A lever hub slides on a 20 mm shaft and is pressed home by a coil spring. Design the piece at the shaft's end that backs the spring, covers it, and stops the hub when the user pulls it out.

Datum: the shaft's end face, which has an M8 thread. At rest, the hub's pocket floor is 48 mm from it toward the hub. The user must be able to pull the hub 7 mm, and no more. The pocket is 43 mm in diameter and 8 mm deep, with a 20 mm bore in its floor. The spring is 30 mm outside, 25 mm inside, stands on that floor and pushes with 40 N at rest. The piece is in reach of the operator's hand and gets oily. 150 a year.

A plain cup does all three jobs. Its floor sits on the shaft's end and takes the spring; its rim is the stop. The hub's floor starts 48 mm away and may travel 7, so the rim must stand 41 mm from the shaft's end. That is the depth of the bore.

The outside is 42 mm, half a millimetre clear of the pocket all round, and the rim already sits 1 mm inside the pocket at rest, so the spring is never exposed. The bore is 32 mm and gives the spring 1 mm all round. That leaves a 5 mm wall, whose rim lands flat on the pocket floor.

The cup's floor is 6 mm thick with an 8.5 mm hole for an M8 screw into the shaft. The outer edge is rounded by 2 mm for the hand. With so little load, free-cutting bar is the right steel: it is turned and bored, 47 mm long.

CAD program (CadQuery, mm):

```python
"""Spring cup. Its rim lies on z = 0 and z runs away from the hub; the shaft's end face is at z = 41."""

import cadquery as cq

HUB_Y = -221
HUB_T = 30
CUP_END = -297
CUP_D = 42
CUP_FLOOR = 6

CUP_LONG = HUB_Y - CUP_END - HUB_T + 1

bore = cq.Workplane("XY").circle(16).extrude(CUP_LONG - CUP_FLOOR)

cup = (
    cq.Workplane("XY")
    .circle(CUP_D / 2)
    .extrude(CUP_LONG)
    .faces(">Z")
    .edges()
    .fillet(2)
    .cut(bore)
    .faces(">Z")
    .workplane(origin=(0, 0, CUP_LONG))
    .hole(2 * 4.25)
)

result = cup
```
